A fuel pump's nitrile diaphragm needs a reinforcement that carries the pressure; the rubber is moulded onto it afterwards. Datum: the pump's axis and the reinforcement's own level at the clamped rim.

- Rim: clamped between castings 75 mm across with a 54.6 mm free bore, by six M4 screws on a 66 mm circle.
- Centre: gripped between two 40 mm plates on a 3.5 mm rod tail.
- Motion: the centre moves 4 mm, about 1,000 times a minute. Its limits are 3.7 mm below the rim and 3.3 mm above it.
- Pressure: 30 kPa from below, or 35 kPa of suction.
- The flexing part, rubber included, should stay near 1.2 mm thick.
- Petrol, -20 to +100 °C.
- 20,000 a year.

Cloth bends easily and hardly stretches, so I use 0.3 mm nylon, formed to shape before the rubber is moulded on.

A flat disc would go taut. Between plate edge and clamp the gap is 7.3 mm, and at full travel the straight distance is √(7.3² + 3.7²) = 8.2 mm. I form the centre 3.7 mm below the rim with a steep, rounded step between. That puts about 9.0 mm of cloth across the gap, so it rolls and is never pulled tight.

The load is then light: 0.035 MPa on a bulge of about 6 mm radius is 0.2 N per mm of cloth.

The cloth runs out to the full 75 mm, so the castings clamp it as well as the rubber. Six 4.5 mm holes clear the screws. The centre hole is 3.1 mm, tight on the rod's tail.

The part in OpenSCAD (millimetres):

```openscad
/*
Diaphragm ply. Nylon cloth on the dry upper side, which carries the pressure; its threads end at the rim.

z = 0 is the middle of the 3 mm rubber rim, so the cloth's own rim lies at z = 1.2 to 1.5.
*/

$fn = 96;

FLANGE_R = 37.5;
SCREWS = 6;
SCREW_CIRCLE_R = 33;
M4_CLEAR = 4.5;
RIM_FREE = 3;
WEB_FREE = 1.2;
PLY_T = 0.3;
TAIL_D = 3.5;
SAG = 2.8; // from the middle of the rubber rim down to the middle of the 1.2 mm web, at the lower limit of travel; the cloth, on top of both, drops 3.7
WEB_LINE = [
    [TAIL_D / 2 - 0.2, -SAG - WEB_FREE / 2],
    [21.2, -SAG - WEB_FREE / 2],
    [23.4, RIM_FREE / 2 - WEB_FREE],
    [FLANGE_R, RIM_FREE / 2 - WEB_FREE]
];
WEB_RADII = [2.5, 1.6];

function unit(v) = v / norm(v);
function xy(c) = [c[0], c[1]];
function reversed(list) = [for (i = [len(list) - 1 : -1 : 0]) list[i]];

// The arc that rounds corner p on the way from a to b.
function corner_arc(a, p, b, radius) =
    let (
        u = unit(a - p),
        v = unit(b - p),
        angle = acos(u * v),
        centre = p + unit(u + v) * radius / sin(angle / 2),
        first = p + u * radius / tan(angle / 2) - centre,
        start = atan2(first[1], first[0]),
        sweep = (180 - angle) * sign(cross(v, u)),
        steps = ceil(abs(sweep) / 7.5)
    )
    [for (k = [0 : steps])
        let (t = start + sweep * k / steps)
        centre + radius * [cos(t), sin(t)]];

// A polygon; a third number above zero rounds that corner.
module outline(corners) {
    n = len(corners);
    polygon([
        for (i = [0 : n - 1])
            let (c = corners[i])
            each (c[2] > 0
                ? corner_arc(xy(corners[(i + n - 1) % n]), xy(c), xy(corners[(i + 1) % n]), c[2])
                : [xy(c)])
    ]);
}

// The solid that a half section (r, z) sweeps about z.
module round_body(corners) {
    rotate_extrude($fn = 192)
        outline(corners);
}

// The rounded corners of a line that runs so far to the left of another; radii are those of that other.
function beside(line, radii, gap) =
    let (
        last = len(line) - 1,
        ways = [for (i = [0 : last - 1]) unit(line[i + 1] - line[i])],
        all_radii = concat([0], radii, [0])
    )
    [for (i = [0 : last])
        let (
            u = ways[max(i - 1, 0)],
            v = ways[min(i, last - 1)],
            w = u + v,
            other = line[i] + [-w[1], w[0]] * (gap / (1 + u * v)),
            turn = cross(u, v) > 0 ? gap : -gap,
            radius = all_radii[i]
        )
        [other[0], other[1], radius > 0 ? radius - turn : 0]];

// The section of a sheet that lies to the left of a line.
function strip(line, radii, thickness, gap = 0) =
    concat(beside(line, radii, gap), reversed(beside(line, radii, gap + thickness)));

module diaphragm_layer(section) {
    difference() {
        round_body(section);
        // screw holes
        for (i = [0 : SCREWS - 1])
            rotate([0, 0, i * 360 / SCREWS])
                translate([SCREW_CIRCLE_R, 0, 0])
                    cylinder(d = M4_CLEAR, h = 2 * RIM_FREE, center = true);
    }
}

diaphragm_layer(strip(WEB_LINE, WEB_RADII, PLY_T, WEB_FREE - PLY_T));
```
